In each robot joint an aluminium cable tube, 11.9 mm outside, passes through a fixed circuit board and turns at up to 30 rpm. Its far end is held firmly; its tail needs guiding, so that the magnet ring on it runs true past a sensor on the board. The board is 1.6 mm thick with a 14 mm hole, which may sit up to 0.1 mm off the tube's axis. A turning ring faces the board on each side, 1.3 mm from its surface, and the sensors are centred 11.25 mm from the axis. The load is a few newtons. No grease is allowed near the board. Each robot has twelve such joints, so 600 a year.

PA6 runs dry on aluminium and doesn't conduct, and at this size it is quickly turned from rod.

The bore is 11.95 mm, a play of 0.05 on the tube. The body is 13.8 mm, so it has 0.1 mm all round in the board's hole. That gap takes up the board's error: the bush first finds its place on the tube and is then bonded to the board.

A flange 15.6 mm across and 0.9 thick rests on the board and sets the depth. It leaves 0.4 mm to the ring on its side and stays well inside the sensors. The body passes through the board and stands 0.8 mm beyond it, 0.5 short of the other ring. Together that is 3.3 mm; less a lead-in of 0.2 at each end of the bore, it gives 2.9 mm of guiding length.

The model, in build123d:

```python
"""Tail bush. z runs along the tube's axis: the board lies from z = -63.6 to -62, with the flange under it."""

import math
from build123d import *

LEAD_IN = 0.4
BOARD_Z = -62
TUBE_D = 11.9
BOARD_BORE = 14
BOARD_T = 1.6


def broken(points, size=LEAD_IN):
    """A turned outline (r, z) with a lead-in on each square outside corner."""
    ring, out = [Vector(p) for p in points], []
    sense = sum(p.cross(q).Z for p, q in zip(ring, ring[1:] + ring[:1]))
    for before, p, after in zip(ring[-1:] + ring, ring, ring[1:] + ring[:1]):
        u, v = (p - before).normalized(), (after - p).normalized()
        step = min((p - before).length, (after - p).length)
        cut = step if step < 2 * size else size
        out += [p - u * cut, p + v * cut] if p.X > 0 and u.cross(v).Z * math.copysign(1, sense) > 0.99 else [p]
    return [(p.X, p.Y) for p, q in zip(out, out[1:] + out[:1]) if p != q]


def outline(points, plane=Plane.XZ):
    """A sketch from corners (u, v) or (u, v, radius)."""
    with BuildSketch(plane) as sketch:
        Polygon(*[p[:2] for p in points], align=None)
        for p in points:
            if len(p) > 2:
                fillet(sketch.vertices().sort_by_distance(p[:2])[0], p[2])
    return sketch.sketch


def tail_bush_profile():
    """The cable tube's tail bearing: it finds its place on the tube, and is then bonded in the board's bore."""
    bore, seat, flange, face = TUBE_D / 2 + 0.025, BOARD_BORE / 2 - 0.1, 7.8, BOARD_Z - BOARD_T
    return broken([(bore, BOARD_Z + 0.8), (seat, BOARD_Z + 0.8), (seat, face), (flange, face), (flange, face - 0.9), (bore, face - 0.9)], 0.2)


with BuildPart() as part:
    revolve(outline(tail_bush_profile()), Axis.Z)

result = part.part
```
